Operators lead a small arm by this handle for hours, one-handed, with a finger on the gripper trigger.

It hangs from a servo horn; the centre of the horn's lower face is the datum, z up, x toward the palm. The horn is 16 across, with four pilots for 2 mm screws on a 12 circle at 45° to x, 3 deep at most, and a 5.1 mm centre well.

The trigger's servo lies across: axis along y at x = -15, z = -23.5. Its case runs from x = -24.5 to 9.5, y = -16 to 7 and z = -33.5 to -13.5, with four 2 mm screw holes on 30 x 16 in the y = -16 face. A plug in its lower socket, at x = -5, must be reachable.

The trigger occupies y = -5 to 17.5 and swings 58° toward the palm. A spring round the servo's horn turns it back; the spring's fixed leg lies along the case's y = 7 face, out to y = 8.6, and hooks into it at x = 7.7, z = -15.5. The trigger needs a stop at both ends. A finger squeezes it with 50 N, 27 below its axis, while the servo resists only 0.22 N m. 200 a year.

A 50 N squeeze at 27 mm is 1.35 N m, six times what the trigger's servo resists. The handle must take it, so the front of the grip is cut to the shape of the pulled trigger, which beds there right behind the finger. At rest the trigger's nose stops under a ledge.

The servo slides in from the front, under the ledge, then up 10.5 mm into a seat open underneath, and is screwed through a 2.5 mm wall on the far side. Before it goes in, a driver reaches the four horn screws through the empty seat. A notch 16 wide lets a finger at the last plug.

A spur lies over the hand and a horn under it, with a hollow for the web of the thumb between them. Most outer edges are rounded by 1.5 mm.

The shape is free-form and hollow, which suits a PLA print in fine layers. It lies on the head's far side, so layers run along neck, spur and horn.

CAD program (FreeCAD, mm):

```python
"""Handle."""

import math

import FreeCAD as App
import Part
from FreeCAD import Vector

LIMITS = {"trigger": (0, 58)}
SERVO_W, SERVO_L, SERVO_H = 20, 34, 23
SERVO_NEAR = 9.5
SERVO_FAR = SERVO_L - SERVO_NEAR
SERVO_MID = SERVO_L / 2 - SERVO_NEAR
CASE_PITCH_X, CASE_PITCH_Y = 30, 16
HORN_PCD = 12
HORN_WELL_D = 5.1
SOCKET_X = 10
SEAT_PLAY = 0.3
SPIGOT_L, SPIGOT_PLAY = 1.25, 0.2
LEAD_IN = 0.5
SCREW_CLEAR, DRIVER_HOLE = 2.3, 4.4
HORN_GRIP = 3.25  # for the horn's screws: 6 mm long, they enter 2.75, and the horn takes 3 at most
FLANGE_T = 2.5
NECK_D = 20
HANDLE_TOP, HEAD_BOTTOM, HEAD_FRONT, HEAD_BACK, HEAD_HEEL, HEAD_NEAR = -8.5, -34, -31, 11.5, 13.5, 20.5
TRIGGER_X, TRIGGER_Z, SERVO_8_FACE = -15, -23.5, 7
HEAD_FAR = SERVO_8_FACE - SERVO_H - FLANGE_T
HEAD_ARCH = [(-29.5, -23.5), (-22, -17.8), (-12, -15.8), (-5.5, -21), (0, -34)]
GRIP_FRONT = 7
SEAT_DROP = 10.5  # the trigger's servo slides in this far below its seat
GRIP_SIDE = [(GRIP_FRONT + 1, -57, 8), (19.5, -66.5, 8), (62.5, -69.4, 2.5), (63.5, -64, 2.5), (51, -54.3, 15), (26.3, -53, 11), (25.3, -27.7, 11), (58, -21, 3), (55.5, HANDLE_TOP, 3)]  # x, z, radius
GRIP_PLAN, GRIP_PLAN_R = [(5, 12), (18, 12), (30, 7.3), (66, 11)], (0, 8, 2, 0)
FINGER_NOTCH_W, FINGER_NOTCH_H = 16, 7
HANDLE_EDGE_R, HEAD_BLEND_R = 1.5, 2.5
TRIGGER_NEAR = 10.5
TRIGGER_FAR = -12
TRIGGER_HUB_R = 9.5
BAY_PLAY = 0.5
BAY_BACK = 1.5
TRIGGER_NOSE = [(-17.3, 0), (-17.3, -3.2)]
TRIGGER_FRONT = [(-15, -8.5), (-14.3, -15), (-15.5, -22.5), (-19.6, -30.3), (-25.3, -36.7)]
TRIGGER_TIP = [(-25.4, -40), (-22.7, -41.6)]
TRIGGER_BACK = [(-14.8, -36.8), (-7.5, -30), (-2.8, -22), (0.2, -14.5), (5.2, -7.9)]
SPRING_ROOM = 2.25


def rounded_face(corners):
    """A flat face from its corners, each a point and the radius that rounds it."""
    bends = []
    for i, (corner, radius) in enumerate(corners):
        if not radius:
            bends.append([corner])
            continue
        before = (corners[i - 1][0] - corner).normalize()
        after = (corners[(i + 1) % len(corners)][0] - corner).normalize()
        half = before.getAngle(after) / 2
        reach = radius / math.tan(half)
        middle = corner + (before + after).normalize() * (radius / math.sin(half) - radius)
        bends.append([corner + before * reach, middle, corner + after * reach])
    edges = []
    for i, bend in enumerate(bends):
        if len(bend) == 3:
            edges.append(Part.Arc(*bend).toShape())
        edges.append(Part.LineSegment(bend[-1], bends[(i + 1) % len(bends)][0]).toShape())
    return Part.Face(Part.Wire(edges))


def across(near, far, corners):
    """A prism between two heights in y, from corners (x, z) or (x, z, radius)."""
    face = rounded_face([(Vector(c[0], near, c[1]), c[2] if len(c) > 2 else 0) for c in corners])
    return face.extrude(Vector(0, far - near, 0))


def box(x, y, z):
    """A block between the given limits."""
    return Part.makeBox(x[1] - x[0], y[1] - y[0], z[1] - z[0], Vector(x[0], y[0], z[0]))


HORN_SEATS = [Vector(HORN_PCD / 2 * math.cos(math.radians(45 + 90 * k)),
                     HORN_PCD / 2 * math.sin(math.radians(45 + 90 * k)), -HORN_GRIP) for k in range(4)]
CASE_SEATS = [Vector(TRIGGER_X + SERVO_MID + i * CASE_PITCH_X / 2, HEAD_FAR, TRIGGER_Z + j * CASE_PITCH_Y / 2)
              for i in (-1, 1) for j in (1, -1)]


def screw_holes(seats, out, grip, reach=0):
    """Clearance holes under the seats, and the way for head and driver above them."""
    holes = []
    for seat in seats:
        holes.append(Part.makeCylinder(SCREW_CLEAR / 2, grip + 0.2, seat - out * (grip + 0.1), out))
        if reach:
            holes.append(Part.makeCylinder(DRIVER_HOLE / 2, reach, seat, out))
    return holes


def spigot(bore):
    """A pilot that centres a link in a horn's well or in the bore of a servo's back."""
    radius = (bore - SPIGOT_PLAY) / 2
    pilot = Part.makeCylinder(radius, SPIGOT_L)
    return pilot.makeChamfer(LEAD_IN, [e for e in pilot.Edges if e.CenterOfMass.z > SPIGOT_L - 0.01])


def flared_mouth(x, y, z, way=1):
    """The lead-in round the mouth of a servo's seat, which opens at height z."""
    sections = []
    for height, grow in ((z - way * LEAD_IN, 0), (z, LEAD_IN)):
        x0, x1, y0, y1 = x[0] - grow, x[1] + grow, y[0] - grow, y[1] + grow
        sections.append(Part.makePolygon([Vector(x0, y0, height), Vector(x1, y0, height), Vector(x1, y1, height),
                                          Vector(x0, y1, height), Vector(x0, y0, height)]))
    return Part.makeLoft(sections, True, True)


def spline(points, **tangents):
    curve = Part.BSplineCurve()
    curve.interpolate(Points=[Vector(x, 0, z) for x, z in points], **tangents)
    return curve.toShape()


def trigger_outline():
    top = Part.makePolygon([Vector(x, 0, z) for x, z in [TRIGGER_BACK[-1], (0, 0)] + TRIGGER_NOSE])
    front = spline([TRIGGER_NOSE[-1]] + TRIGGER_FRONT)
    tip = spline([TRIGGER_FRONT[-1]] + TRIGGER_TIP,
                 InitialTangent=Vector(-0.7, 0, -0.7), FinalTangent=Vector(1, 0, 0.2))
    back = spline([TRIGGER_TIP[-1]] + TRIGGER_BACK)
    return Part.Face(Part.Wire(top.Edges + [front, tip, back]))


roof = TRIGGER_Z + (SERVO_W + SEAT_PLAY) / 2
seat_x = (TRIGGER_X - SERVO_NEAR - SEAT_PLAY / 2, TRIGGER_X + SERVO_FAR + SEAT_PLAY / 2)
seat_y = (SERVO_8_FACE - SERVO_H, SERVO_8_FACE + SPRING_ROOM)
bay_y = SERVO_8_FACE + TRIGGER_NEAR + BAY_PLAY
pivot = Vector(TRIGGER_X, bay_y, TRIGGER_Z)
pulled = trigger_outline()
pulled.rotate(Vector(0, 0, 0), Vector(0, -1, 0), LIMITS["trigger"][1])
pulled.translate(pivot)

# the grip: a spur over the hand, a hollow for the web of the thumb, a horn under it
handle = across(HEAD_NEAR, -HEAD_NEAR, GRIP_SIDE + [(GRIP_FRONT, HANDLE_TOP)])
plan = [(x, y, radius) for (x, y), radius in zip(GRIP_PLAN, GRIP_PLAN_R)]
plan = rounded_face([(Vector(x, -y, 0), radius) for x, y, radius in plan]
                    + [(Vector(x, y, 0), radius) for x, y, radius in plan[::-1]])
handle = handle.common(plan.extrude(Vector(0, 0, -100)))

# the head round the trigger's servo
head = across(HEAD_NEAR, HEAD_FAR, [(HEAD_FRONT, HANDLE_TOP), (HEAD_FRONT, HEAD_BOTTOM), (HEAD_HEEL, HEAD_BOTTOM), (HEAD_BACK, HANDLE_TOP)])
handle = handle.fuse(head).removeSplitter()
flanks = [e for e in handle.Edges
          if HEAD_BACK < e.CenterOfMass.x < HEAD_HEEL and HEAD_BOTTOM + 1 < e.CenterOfMass.z < HANDLE_TOP - 1]
flanks.sort(key=lambda e: e.CenterOfMass.y)
handle = handle.makeFillet(HEAD_BLEND_R, flanks[1:3])
handle = handle.makeFillet(HANDLE_EDGE_R, [e for e in handle.Edges if abs(e.CenterOfMass.z - HEAD_BOTTOM) > 0.01])

# the neck
neck = [(0, 0), (0, HANDLE_TOP), (NECK_D / 2 + 1, HANDLE_TOP), (NECK_D / 2 - 0.5, HANDLE_TOP + 1.5), (NECK_D / 2 - 0.5, -LEAD_IN), (NECK_D / 2 - 1, 0), (0, 0)]
neck = Part.Face(Part.makePolygon([Vector(x, 0, z) for x, z in neck]))
handle = handle.fuse(neck.revolve(Vector(0, 0, 0), Vector(0, 0, 1), 360)).removeSplitter()

# the servo's seat and the trigger's bay are open underneath
handle = handle.cut(box(seat_x, seat_y, (HEAD_BOTTOM - SEAT_DROP, roof)))
handle = handle.cut(flared_mouth((seat_x[0], 0), seat_y, HEAD_BOTTOM, -1))
handle = handle.cut(across(bay_y, SERVO_8_FACE, [(seat_x[0] - 0.6, roof), (seat_x[0] - 0.6, HEAD_BOTTOM), (BAY_BACK, HEAD_BOTTOM), (HEAD_ARCH[3][0] + 1, HEAD_ARCH[3][1] - 2), (HEAD_ARCH[3][0] + 1, roof)]))

# the pull stop: the trigger's back beds on the grip's front, right behind the finger
depth = TRIGGER_NEAR - TRIGGER_FAR + 2 * BAY_PLAY
handle = handle.cut(pulled.extrude(Vector(0, -depth, 0)))
handle = handle.cut(Part.makeCylinder(TRIGGER_HUB_R, depth, pivot, Vector(0, -1, 0)))

# the trigger's nose stops under this ledge
handle = handle.cut(box((HEAD_FRONT, seat_x[0]), (seat_y[0], HEAD_NEAR), (HEAD_BOTTOM, TRIGGER_Z)))
arch = [Vector(x, HEAD_NEAR, z) for x, z in HEAD_ARCH]
sides = Part.makePolygon([arch[1], arch[0], Vector(HEAD_ARCH[0][0], HEAD_NEAR, HEAD_BOTTOM), arch[4], arch[3]])
arch = Part.Face(Part.Wire(sides.Edges + [Part.Arc(arch[3], arch[2], arch[1]).toShape()]))
handle = handle.cut(arch.extrude(Vector(0, bay_y - HEAD_NEAR, 0)))

# the last plug sits in the servo's lower socket, open to a finger from below and through this notch
notch_x = (TRIGGER_X + SOCKET_X - FINGER_NOTCH_W / 2, TRIGGER_X + SOCKET_X + FINGER_NOTCH_W / 2)
notch_z = (HEAD_BOTTOM - FINGER_NOTCH_H, HEAD_BOTTOM + FINGER_NOTCH_H)
handle = handle.cut(across(HEAD_FAR, HEAD_FAR + FLANGE_T, [(notch_x[0], notch_z[0], 3), (notch_x[1], notch_z[0], 3), (notch_x[1], notch_z[1], 3), (notch_x[0], notch_z[1], 3)]))

handle = handle.fuse(spigot(HORN_WELL_D))
for hole in screw_holes(HORN_SEATS, Vector(0, 0, -1), HORN_GRIP, -roof) + screw_holes(CASE_SEATS, Vector(0, -1, 0), FLANGE_T):
    handle = handle.cut(hole)

result = handle.removeSplitter()
Part.show(result)
```
